Six substrates in a power module feed one wide output terminal, and this conductor joins them: 1000 A, continuous. Datum: module centre at the heat sink face, z up.

- Substrate pads: tops at z 4.3, free landing x -17 to -11, 18 mm along y, centred at y -89 and every 39 mm after it. Joined by an ultrasonic tool from above.
- Other poles' upright tabs, on the same side: x -12 to -10.5, 18 mm wide, at y -107, -70, -33 and 4. Keep 1 mm away.
- Busbar below: 16 mm wide, top at z 12.5, under a 1.1 mm spacer with 3.2 mm pegs reaching 0.9 mm up at x 0, y ±88.
- Gel surface: z 17.5. Cover the long run by at least 1.5 mm.
- Lid slot: 2.5 x 37 mm at x 11.25, y 50; the lid comes down from above.
- Terminal: face at z 38, M8 bolts at x 0, y 41 and 59.

Pull on the terminal: 100 N upward. Up to 125 °C; 20,000 a year.

The gel and the bar below fix the level: a 1.5 mm web at z 14 has 1.5 mm beneath it and 2 mm of gel above.

One 36 mm tab takes both bolts, at 1000 / 54 mm² = 18.5 A/mm². It stands upright for the lid and is then folded over.

The feet are only 8 mm wide because of the neighbouring tabs. The foot at y -11 ends at -7, and the tab at y 4 begins at -5, which leaves 2 mm. A 12 mm foot would touch it.

Half-hard copper, stamped and nickel plated, suits the current and the fold.

Two weak spots remain. Beside the tab the 16 mm web carries four feet's current, 667 / 24 = 28 A/mm², so its heating must be tested. And one leg alone under the 100 N pull would see 100 × 11.25 / 3 = 375 MPa, beyond yield, so the feet have to share it.

CAD program (FreeCAD, mm):

```python
"""Output busbar."""

import FreeCAD as App
import Part
from FreeCAD import Vector

HEIGHT = 38
BASE_T = 3
TILES = 6
PITCH = 39
MOUNTS = [(k - TILES / 2) * PITCH for k in range(TILES + 1)]
CELLS = [y + PITCH / 2 for y in MOUNTS[:-1]]  # the middle of each substrate along y
BAR_T, RISER_X, TAB_W, TAB_TIP, TAB_HOLE, TAB_R = 1.5, 11.25, 18, 9.5, 9, 0.8
OUTPUT_Y = 50
BOLTS = [OUTPUT_Y - TAB_W / 2, OUTPUT_Y + TAB_W / 2]
WEB_W, WEB_L = 16, 236  # stacked close for low inductance
WEB_Z = 14
FOOT_TIP = 16.8  # six feet share the current, cool the web and take the pull on the tab
FOOT_Y, FOOT_W = 8.5, 8
PEG_Y = 88
PEG_HOLE = 4
TILE_T = 0.5
FOIL_T = 0.3
SOLDER_T = 0.2
BACK_Z = BASE_T + SOLDER_T
TILE_Z = BACK_Z + FOIL_T
TRACK_Z = TILE_Z + TILE_T
COPPER_Z = TRACK_Z + FOIL_T


def upright(e):
    return abs(e.tangentAt(e.FirstParameter).z) > 0.999


def strip(points, t, width):
    """Sheet metal along a centre line, bent at an inner radius of one thickness, with a round-cornered tip."""
    radius = 1.5 * t
    corners = [Vector(x, 0, z) for x, z in points]
    path = []
    last = corners[0]
    for a, b, c in zip(corners, corners[1:], corners[2:]):  # square bends
        start = b - (b - a).normalize() * radius
        end = b + (c - b).normalize() * radius
        centre = start + end - b
        middle = centre + (b - centre).normalize() * radius
        path.append(Part.LineSegment(last, start).toShape())
        path.append(Part.Arc(start, middle, end).toShape())
        last = end
    path.append(Part.LineSegment(last, corners[-1]).toShape())
    x, z = points[0]
    section = Part.makePolygon([
        Vector(x, -width / 2, z - t / 2),
        Vector(x, width / 2, z - t / 2),
        Vector(x, width / 2, z + t / 2),
        Vector(x, -width / 2, z + t / 2),
        Vector(x, -width / 2, z - t / 2),
    ])
    bar = Part.Wire(path).makePipeShell([section], True, False)
    tip = [e for e in bar.Edges if upright(e) and abs(e.CenterOfMass.x - points[-1][0]) < 0.01]
    return bar.makeFillet(TAB_R, tip)


edge, riser = WEB_W / 2, RISER_X
low, mid, high = COPPER_Z + BAR_T / 2, WEB_Z + BAR_T / 2, HEIGHT - BAR_T / 2

part = Part.makeBox(WEB_W, WEB_L, BAR_T, Vector(-WEB_W / 2, -WEB_L / 2, WEB_Z))
for y in (-PEG_Y, PEG_Y):
    part = part.cut(Part.makeCylinder(PEG_HOLE / 2, BAR_T, Vector(0, y, WEB_Z)))

tab = strip([(edge, mid), (riser, mid), (riser, high), (-TAB_TIP, high)], BAR_T, 2 * TAB_W)
bars = [tab.translated(Vector(0, OUTPUT_Y, 0))]

foot = strip([(-edge, mid), (-riser, mid), (-riser, low), (-FOOT_TIP, low)], BAR_T, FOOT_W)
for cell in CELLS:
    bars.append(foot.translated(Vector(0, cell + FOOT_Y, 0)))

part = part.multiFuse(bars).removeSplitter()

# roots of the tab and the feet, not the corners of the web
roots = [
    e for e in part.Edges
    if upright(e)
    and abs(abs(e.CenterOfMass.x) - WEB_W / 2) < 0.01
    and abs(e.CenterOfMass.y) < WEB_L / 2 - 1
]
part = part.makeFillet(TAB_R, roots)

for y in BOLTS:
    part = part.cut(Part.makeCylinder(TAB_HOLE / 2, BAR_T, Vector(0, y, HEIGHT - BAR_T)))

result = part
Part.show(result)
```
